- Job: the knob by which a child switches a toy robot on and off.
- Datum: the switch lever's axis in mid-travel, heights in mm above the circuit board.
- The lever is 2 × 2, ends at height 13.5 and moves 2 each way; the switch's body ends at height 5.
- A fixed panel lies over it from height 10.8 to 12, with a slot 11.8 long and 4.6 wide. Round the slot is a finger recess 21 × 7.8, whose rim is at height 14.7.
- A lamp below leaves 4.5 free from the axis on that side.
- The slot must stay covered at both ends of travel.
- About 2 N by finger; it must not come out through the panel.
- 40,000 a year.

Two demands fix the shape: it can't leave through the slot, and it must hide the slot. A flange behind the panel does both. It is 16.2 mm long, so with the knob 2 mm off centre it still reaches 6.1 mm on the short side, past the slot's end at 5.9. It is 6.2 mm wide and 1 mm thick, and runs 0.2 mm behind the panel.

The knob is 7.1 × 4.1 mm at its top and rises to 15.2 mm, half a millimetre above the recess's rim, where a fingertip finds it. Its top edge is rounded by 0.5 mm.

A square socket of 1.96 mm, 3.9 mm deep, presses onto the 2 mm lever, so no other fixing is needed. Moulded ABS is stiff enough for 2 N and has the slight give that a press fit needs.

The part in build123d (millimetres):

```python
"""Slider."""

import math
from functools import cache
from build123d import *

RIB_DRAFT = 0.6
SWITCH_FLOOR = -61
SWITCH_TRAVEL = 4
KNOB_W, KNOB_H = 7.2, 4.2
SWITCH_LEVER = 13.5
REAR_Y = -49


def slope(angle):
    return math.tan(math.radians(angle))


def across(axis, at):
    """The plane square to an axis. Places on it are (y, z), (x, z) or (x, y)."""
    return {"x": Plane.YZ.offset(at), "y": Plane.XZ.offset(-at), "z": Plane.XY.offset(at)}[axis]


def rib(places, root, tip, size, axis="z", corner=0, turn=0, draft=RIB_DRAFT, mode=Mode.ADD):
    """Ribs or blocks that narrow from root to tip, where they have the size given."""
    solids = []
    for place in places:
        ends = []
        for at, grow in ((root, abs(tip - root) * slope(draft)), (tip, 0)):
            with BuildSketch(across(axis, at)) as end, Locations(place):
                if corner:
                    RectangleRounded(size[0] + 2 * grow, size[1] + 2 * grow, corner + grow, rotation=turn)
                else:
                    Rectangle(size[0] + 2 * grow, size[1] + 2 * grow, rotation=turn)
            ends.append(end.sketch.face().outer_wire())
        solids.append(Solid.make_loft(ends, ruled=True))
    add(solids, mode=mode)


def pocket(places, mouth, floor, size, axis="z", corner=0, turn=0, draft=0):
    rib(places, mouth, floor, size, axis, corner, turn, draft, Mode.SUBTRACT)


@cache
def make_slider():
    """About the switch lever's axis; z = 0 lies on the board."""
    back = REAR_Y - SWITCH_FLOOR - 2.4
    with BuildPart() as slider:
        rib([(0, 0)], back, back + 1, (KNOB_W + 2 * SWITCH_TRAVEL + 1, KNOB_H + 2), corner=0.8, draft=0)
        rib([(0, 0)], back + 1, back + 5.6, (KNOB_W - 0.1, KNOB_H - 0.1), corner=0.8)
        fillet(slider.edges().group_by(Axis.Z)[-1], 0.5)
        pocket([(0, 0)], back, SWITCH_LEVER, (1.96, 1.96))
    return slider.part


result = make_slider()
```
